- Two shells, above and below, clamp a drone arm's end and hold a plate for the motor. This is one shell.
- Datum: motor axis, at the height of the tube's axis; x outwards.
- Tube: 18 mm, 16 mm bore, ending at x = -27.5. It has a 2.6 mm upright hole at x = -50 by which the mount must be kept from turning.
- Motor plate: 53.6 x 38.8 x 1.5 mm, centred on the motor axis, its underside 2 mm above the tube's axis, with M2.5 holes at 42 x 30 mm. Its corners are rounded to 2 mm at the tube's end and 5 mm at the tip.
- Motor screws: M3 on the diagonals, 7.5 to 16 mm from the axis, heads up to 5.7 mm. They must clamp only the motor plate.
- Motor leads leave the tube's end towards the motor.
- Load: 20 N upwards at the motor, or a 50 N push by hand; vibration; outdoors.
- Yearly need: 4,000 shells.

One shape serves as both halves, so a single mould makes all 4,000. Its parting face is the tube's centre plane, and the outline has 1 degree of draft. PA6-GF30 is stiff enough for a thin shell that must also grip.

The collar is 12 mm high, which leaves 3 mm over the tube. It stops 0.2 mm short of the centre plane, so two M2.5 screws in ears at x = -50 squeeze the tube. Six-sided seats hold either a nut or a screw's head, as both halves need. A trapped nut on the centre line serves the screw that enters the tube's hole.

The paddle has a 2 mm web under the motor plate, with rails either side that leave 0.2 mm of play and turn in at the tip. An X-shaped window, 6.4 mm wide, lets the motor screws' heads through, so no nylon is clamped that could creep and loosen them. The tube's seat opens above the web for the leads.

The model, in CadQuery:

```python
"""Mount shell."""

import math
import cadquery as cq

ARM_D = 18
SHEET = 1.5
DRAFT = 1
SQUEEZE = 0.2                # each half of a split clamp stops this short of its tube's centre plane
M25_HOLE = 2.8
KEY_HOLE = 2.6               # close round an M2.5 screw that keys a tube against turning
NUT_POCKET = 5.15            # across flats, for ISO 4032 M2.5
MOUTH_X, HOOD_X, PADDLE_X0, PADDLE_X1 = -65, -27, -37, 27.5
PADDLE_W, PADDLE_REAR_R, PADDLE_TIP_R, WEB = 44, 8, 3, 2
COLLAR_W, COLLAR_H, RIDGE_W = 23.6, 12, 7.5
EAR_X, EAR_L, EAR_W, EAR_BLEND, EAR_H = -50, 9, 36, 5, 3.2
COLLAR_SCREW_Y, COLLAR_SEAT = 14.3, 2.8
COLLAR_SCOOP_D, COLLAR_SCOOP_Z = 6.2, 4.2
WAIST_W, WAIST_R = 25, 3.8
NECK_X = PADDLE_X0 - WAIST_R
HOOD_LEAN, HOOD_BLEND, RAIL_RETURN = 5, 12, 2
HOOD_POCKET_AT, HOOD_POCKET, HOOD_POCKET_H = (-32.5, 12.6), (6, 3.4), 3.2
LOCATOR_SEAT = 11.1          # nut of the screw in the lower shell that keys the mount to the tube
MOTOR_PLATE, MOTOR_PLATE_CORNERS, PLATE_PLAY = (53.6, 38.8), (2, 5), 0.2
PLATE_SCREWS = (42, 30)
MOTOR_SLOT_RS = (7.5, 16)
MOTOR_HEAD_WAY = 6.4         # the motor screws' heads pass the shells and bear on the motor plate


def tan(degrees):
    return math.tan(math.radians(degrees))


def near(*points):
    first, second = [cq.selectors.NearestToPointSelector(p) for p in points]
    return first + second


def mirrored_polygon(side):
    """Closed outline from the points of its +y side."""
    points = [(x, -y) for x, y in side] + side[::-1]
    return cq.Sketch().polygon(points + points[:1])


def nut_pocket(height):
    """Traps an M2.5 nut, or sinks a screw's head."""
    across_corners = 1 / math.cos(math.radians(30))
    return (
        cq.Workplane()
        .polygon(6, NUT_POCKET * across_corners)
        .workplane(offset=height)
        .polygon(6, (NUT_POCKET + 2 * height * tan(DRAFT)) * across_corners)
        .loft(ruled=True)
    )


def core_out(size, height):
    outline = cq.Sketch().rect(*size).vertices().fillet(1).reset()
    return cq.Workplane().placeSketch(outline).extrude(height, taper=2 * DRAFT)


def mount_plan_sketch():
    """Collar, screw ears, waist and paddle, seen from above."""
    ear0, ear1 = EAR_X - EAR_L / 2, EAR_X + EAR_L / 2
    side = [(MOUTH_X, COLLAR_W / 2), (ear0, COLLAR_W / 2), (ear0, EAR_W / 2), (ear1, EAR_W / 2), (ear1, WAIST_W / 2),
            (PADDLE_X0, WAIST_W / 2), (PADDLE_X0, PADDLE_W / 2), (PADDLE_X1, PADDLE_W / 2)]
    sketch = mirrored_polygon(side)
    for k, radius in ((1, EAR_BLEND), (4, WAIST_R), (6, PADDLE_REAR_R - 2), (5, WAIST_R - 0.5), (7, PADDLE_TIP_R)):
        x, y = side[k]
        sketch = sketch.reset().vertices(near((x, y, 0), (x, -y, 0))).fillet(radius)
    return sketch.reset()


def collar(x0, x1):
    return (
        cq.Workplane("YZ", origin=(x0, 0, 0))
        .polyline([(-EAR_W / 2, 0), (EAR_W / 2, 0), (EAR_W / 2, EAR_H), (RIDGE_W / 2, COLLAR_H),
                   (-RIDGE_W / 2, COLLAR_H), (-EAR_W / 2, EAR_H)])
        .close()
        .extrude(x1 - x0)
    )


def paddle(x0, x1):
    return cq.Workplane(origin=((x0 + x1) / 2, 0, 0)).box(x1 - x0, PADDLE_W, WEB + SHEET, centered=(True, True, False))


def hood(x0, x1):
    """The collar's facets, blended into the paddle."""
    middle = (x0 + x1) / 2
    return (
        collar(x0, x1)
        .union(paddle(x0, x1))
        .edges("|X")
        .edges(near((middle, EAR_W / 2, EAR_H), (middle, -EAR_W / 2, EAR_H)))
        .fillet(HOOD_BLEND)
    )


def recess_sketch(grow):
    """Outline of the motor plate's bed, grown by its walls' lean."""
    bed = MOTOR_PLATE[1] / 2 + PLATE_PLAY + grow
    shift = grow * tan(22.5)
    side = [(HOOD_X - grow, bed), (PADDLE_X1 - 2 * RAIL_RETURN + 0.5 + shift, bed),
            (PADDLE_X1 - RAIL_RETURN + 0.5 + shift, bed - RAIL_RETURN),
            (PADDLE_X1 + RAIL_RETURN + grow, bed - RAIL_RETURN)]
    return mirrored_polygon(side).vertices("<X").fillet(MOTOR_PLATE_CORNERS[0] + grow).reset()


def mount_rooms():
    """What the mould's core forms in a mount shell: the tube's seat, the clamp's gap, two pockets and a nut trap."""
    leaning_end = (
        cq.Workplane("XZ")
        .polyline([(2 * MOUTH_X, -ARM_D), (HOOD_X + (WEB + ARM_D) * tan(HOOD_LEAN), -ARM_D),
                   (HOOD_X + (WEB - ARM_D) * tan(HOOD_LEAN), ARM_D), (2 * MOUTH_X, ARM_D)])
        .close()
        .extrude(ARM_D, both=True)
    )
    rooms = (
        cq.Workplane("YZ", origin=(2 * MOUTH_X, 0, 0))
        .circle(ARM_D / 2)
        .extrude(-2 * MOUTH_X)
        .intersect(leaning_end)
    )
    gap = cq.Workplane(origin=(NECK_X + MOUTH_X / 2, 0, 0)).box(-MOUTH_X, 2 * PADDLE_W, 2 * SQUEEZE)
    rooms = rooms.union(gap)
    for side in (1, -1):
        pocket = core_out(HOOD_POCKET, HOOD_POCKET_H)
        rooms = rooms.union(pocket.translate((HOOD_POCKET_AT[0], side * HOOD_POCKET_AT[1], 0)))
    locator = nut_pocket(ARM_D / 4).rotate((0, 0, 0), (1, 0, 0), 180).translate((EAR_X, 0, LOCATOR_SEAT))
    return rooms.union(locator)


# Faceted collar over a flat paddle
plan = cq.Workplane().placeSketch(mount_plan_sketch()).extrude(COLLAR_H, taper=DRAFT)
shell = (
    collar(MOUTH_X, NECK_X)
    .union(paddle(NECK_X, NECK_X + 2 * PADDLE_W))
    .union(hood(NECK_X, HOOD_X + RAIL_RETURN))
    .intersect(plan)
)

# Bed for the motor plate, between rails that turn in at the tip
recess = (
    cq.Workplane(origin=(0, 0, WEB))
    .placeSketch(recess_sketch(0), recess_sketch(COLLAR_H * tan(HOOD_LEAN)).moved(cq.Location((0, 0, COLLAR_H))))
    .loft(ruled=True)
)
shell = shell.cut(recess).cut(mount_rooms())

slot_length = 2 * MOTOR_SLOT_RS[1] + MOTOR_HEAD_WAY
window = (
    cq.Workplane()
    .slot2D(slot_length, MOTOR_HEAD_WAY, 45)
    .extrude(WEB)
    .union(cq.Workplane().slot2D(slot_length, MOTOR_HEAD_WAY, -45).extrude(WEB))
    .edges("|Z")
    .edges(cq.selectors.BoxSelector((-MOTOR_HEAD_WAY, -MOTOR_HEAD_WAY, -WEB), (MOTOR_HEAD_WAY, MOTOR_HEAD_WAY, 2 * WEB)))
    .fillet(WEB)
)
plate_holes = cq.Workplane().rarray(*PLATE_SCREWS, 2, 2).circle(M25_HOLE / 2).extrude(WEB)
shell = shell.cut(window).cut(plate_holes)

for y in (COLLAR_SCREW_Y, -COLLAR_SCREW_Y):
    screw_hole = cq.Workplane(origin=(EAR_X, y, 0)).circle(M25_HOLE / 2).extrude(COLLAR_H)
    scoop = cq.Solid.makeCone(COLLAR_SCOOP_D / 2, COLLAR_SCOOP_D / 2 + COLLAR_H * tan(2 * DRAFT), COLLAR_H,
                              cq.Vector(EAR_X, y, COLLAR_SCOOP_Z))
    shell = (
        shell.cut(screw_hole)
        .cut(nut_pocket(COLLAR_H).translate((EAR_X, y, COLLAR_SEAT)))
        .cut(cq.Workplane(obj=scoop))
    )
shell = shell.cut(cq.Workplane(origin=(EAR_X, 0, 0)).circle(KEY_HOLE / 2).extrude(2 * COLLAR_H))

result = shell
```
